An electrician fixes this piece to the wall first and then hangs a 2 kg car charger on it. X from the centreline, Y from the charger's bottom edge, in mm.

- Wall: four 4.5 screws at X ±55, Y 67 and 212, in holes drilled by hand.
- Charger back: flat, 11 from the wall. Room beside the plate to X ±66 at Y 30, ±73.3 at Y 47, ±75 at Y 62, ±72 at Y 66, ±71.4 at Y 165, ±64.4 at Y 229.
- Hanging point: a pocket in the charger, 88 wide and 2.9 deep from that flat toward the wall, open below at Y 229, closed at Y 237.
- Two M4 screws from the charger at (±48, 43).
- Supply cable, 13 to 19.5 thick, from the wall through a Ø42 grommet at (0, 84.5), 5 proud of the charger's back.
- Load: 400 N straight off the wall at Y 197.
- Outdoors, −25 to +50 °C; 20,000 a year.

The plate fills an 11 mm gap and must be stiff, but a solid 11 mm moulding would sink and cool slowly. I use glass-filled nylon with a 2.5 mm skin on the charger side and a honeycomb of 1.5 mm ribs, 15.5 apart, toward the wall.

A tongue 86 wide enters the charger's pocket. Taking moments about the lower screws, it carries 400 × 154 / 194 = 317 N at its tip. Over 8.8 mm of overhang that gives 31 MPa at the 2.5 mm root. The tip thins to 1.5 so that it finds the pocket.

Wall slots are 12 × 5. One diagonal pair lies level and carries the weight; the other stands upright and stops sideways shift. Each forgives 3.5 mm of drilling error along its length. Screw heads sink into pockets, clear of the charger.

An upright opening, 69 × 48, clears the grommet. It leaves no room to bend the cable, which is thicker than the 11 mm gap: the cable must come out of the wall straight behind the grommet, at (0, 84.5). M4 inserts take the two lower screws.

The model, in build123d:

```python
"""Wall plate. Z runs back from the charger's front face: the charger's back is at 111, the wall at 122."""

import math
from build123d import *

DEPTH = 122
DRAFT = 0.6
ROOT = 0.7
BOSS_D = 9
BACK = 111
NEST_TOP = 229
HANGER_W, HANGER_TOP = 86, 237
PLATE_SCREWS = [(48, 43), (-48, 43)]
PLATE_T, RIB, PLATE_RIM = 2.5, 1.5, 1.8
PLATE_LOW, PLATE_TOP, BAND_TOP, BAND_W = 30, 225, 53, 115
PLATE = [(65.5, PLATE_LOW, 4), (73.3, 47, 25), (74.6, 62, 2), (70.8, 62, 1), (71, 165, 400), (64, PLATE_TOP, 3)]
FIX_X, FIX_LOW, FIX_HIGH, FIX_SLOT, FIX_BOSS = 55, 67, 212, (12, 5), (24, 16.5)  # for four 4.5 wall screws on 110 x 145
FIXINGS = [Pos(-FIX_X, FIX_HIGH), Pos(FIX_X, FIX_LOW), Pos(FIX_X, FIX_HIGH) * Rot(Z=90), Pos(-FIX_X, FIX_LOW) * Rot(Z=90)]
CELL, CELL_Y, OVAL_Y, OVAL = 15.5, 153, 94, (73, 52)
CELL_R = 1  # in the corners of each pocket
WINDOW, WINDOW_AT = (13, 6.5), (65, 52)


def outline(corners, grow=0):
    """A symmetric face from its right half, (X, Y, radius) from the bottom up."""
    corners = corners + [(-x, y, r) for x, y, r in corners[::-1] if x]
    with BuildSketch() as face:
        with BuildLine():
            FilletPolyline(*[c[:2] for c in corners], radius=[c[2] for c in corners], close=True)
        make_face()
        if grow:
            offset(amount=grow)
    return face.face()


def drafted(face, wide, narrow, angle=DRAFT):
    """A face drawn out from depth wide, where it is true to size, to depth narrow."""
    face = face.face()
    solid = Solid.extrude_taper(face if face.normal_at().Z > 0 else -face, (0, 0, abs(narrow - wide)), angle)
    return Pos(0, 0, wide) * (solid if narrow > wide else solid.mirror(Plane.XY))


def post(d, wide, narrow, angle=DRAFT):
    """A drafted boss or core pin on the Z axis."""
    h = abs(narrow - wide)
    return Solid.make_cone(d / 2, d / 2 - h * math.tan(math.radians(angle)), h, Plane((0, 0, wide), z_dir=(0, 0, narrow - wide)))


def rounded(solid, z, radius):
    """A solid with its edges at depth z rounded."""
    return solid.fillet(radius, solid.edges().filter_by_position(Axis.Z, z - 0.01, z + 0.01))


def pocket(face, mouth, floor):
    """A drafted pocket with round corners; a narrow one takes the radius that fits."""
    rim = face.outer_wire()
    radius = min(CELL_R, face.area / rim.length)
    return rounded(drafted(Face(rim.offset_2d(-radius).offset_2d(radius)), mouth, floor), floor, ROOT * radius / CELL_R)


floor, half = BACK + PLATE_T, RIB / 2
with BuildSketch() as corner:  # pockets beside the plain band
    with Locations((BAND_W / 2, 0)):
        Rectangle(30, FIX_LOW - half, align=Align.MIN)
    with Locations(WINDOW_AT):
        Rectangle(30, WINDOW[1] + 2 * RIB, mode=Mode.SUBTRACT)
    with Locations((62.5, 38)), Locations(*[Rot(Z=a) for a in (30, 130, 270)]):
        Rectangle(16, RIB, align=(Align.MIN, Align.CENTER), mode=Mode.SUBTRACT)
    mirror(about=Plane.YZ)
with BuildSketch() as cells:
    with Locations(*[(CELL * (i + j % 2 / 2), CELL_Y + j * CELL * math.sqrt(3) / 2) for i in range(-5, 6) for j in range(-7, 6)]):
        RegularPolygon((CELL - RIB) / 2, 6, major_radius=False, rotation=90)
    with Locations((0, (FIX_LOW + FIX_HIGH) / 2)):
        Rectangle(160, FIX_HIGH - FIX_LOW - RIB, mode=Mode.INTERSECT)
        with GridLocations(2 * FIX_X, 0, 2, 1):
            Rectangle(RIB, FIX_HIGH - FIX_LOW, mode=Mode.SUBTRACT)
    for low, high, pitch in ((FIX_HIGH + half, PLATE_TOP, CELL), (BAND_TOP, FIX_LOW - half, BAND_W / 8)):
        with Locations((0, (low + high) / 2)), GridLocations(pitch, 0, 8, 1):
            Rectangle(pitch - RIB, high - low)
    add(corner.sketch)
    add(outline(PLATE, -PLATE_RIM), mode=Mode.INTERSECT)
    with Locations(*FIXINGS):
        SlotOverall(*FIX_BOSS, mode=Mode.SUBTRACT)
    with Locations((0, OVAL_Y)):
        SlotOverall(*OVAL, rotation=90, mode=Mode.SUBTRACT)
with BuildSketch() as coring:  # from the front: the band, and room for the heads of the wall screws
    with Locations((0, (PLATE_LOW + BAND_TOP) / 2)), GridLocations(BAND_W / 5 - 0.5, 0, 5, 1):
        Rectangle(BAND_W / 5 - 2, BAND_TOP - PLATE_LOW - 4)
    with Locations(*PLATE_SCREWS):
        Circle(BOSS_D / 2, mode=Mode.SUBTRACT)
        Rectangle(RIB, 22, mode=Mode.SUBTRACT)
    with Locations(*FIXINGS):
        SlotOverall(FIX_BOSS[0] - 6, FIX_BOSS[1] - 5)
with BuildPart() as plate:
    add(drafted(outline(PLATE), BACK, DEPTH))
    add([pocket(f, DEPTH, floor) for f in cells.faces() if f.area > 5], mode=Mode.SUBTRACT)
    add([pocket(f, BACK, DEPTH - PLATE_T) for f in coring.faces()], mode=Mode.SUBTRACT)
    with BuildSketch(Plane.XY.offset(DEPTH)):
        with Locations((0, OVAL_Y)):
            SlotOverall(OVAL[0] - 4, OVAL[1] - 4, rotation=90)
        with Locations(WINDOW_AT, (-WINDOW_AT[0], WINDOW_AT[1])):
            Rectangle(*WINDOW)
        with Locations(*FIXINGS):
            SlotOverall(*FIX_SLOT)
    extrude(amount=BACK - DEPTH, taper=DRAFT, mode=Mode.SUBTRACT)
    with BuildSketch(Plane.XY.offset(DEPTH)):  # ring round each slot
        with Locations(*FIXINGS):
            SlotOverall(FIX_BOSS[0] - 5, FIX_BOSS[1] - 4)
            SlotOverall(FIX_BOSS[0] - 8, FIX_BOSS[1] - 7, mode=Mode.SUBTRACT)
            Rectangle(FIX_BOSS[0], 1.2, mode=Mode.SUBTRACT)
            Rectangle(1.2, FIX_BOSS[1], mode=Mode.SUBTRACT)
    extrude(amount=-0.6, mode=Mode.SUBTRACT)
    with Locations(*PLATE_SCREWS):
        add(post(5, BACK, BACK + 8), mode=Mode.SUBTRACT)
    ledge = NEST_TOP - 0.8
    with BuildSketch(Plane.YZ):  # tongue
        Polygon((PLATE_TOP - 1, BACK), (ledge, BACK), (HANGER_TOP, BACK + 0.8), (HANGER_TOP, floor - 0.2), (ledge, floor), (PLATE_TOP - 1, floor), align=None)
    extrude(amount=HANGER_W / 2, both=True)
    with Locations((0, PLATE_TOP - 1, BACK)):
        Box(120, ledge - PLATE_TOP + 1, PLATE_T, align=(Align.CENTER, Align.MIN, Align.MIN))
    with BuildSketch(Plane.XY.offset(floor)):  # its ribs
        with Locations(*[(s * x, (PLATE_TOP - 1 + ledge) / 2) for x in (4.5, 25, 46, 59) for s in (1, -1)]):
            Rectangle(RIB, ledge - PLATE_TOP + 1)
    extrude(amount=4, taper=1)

result = plate.part
```
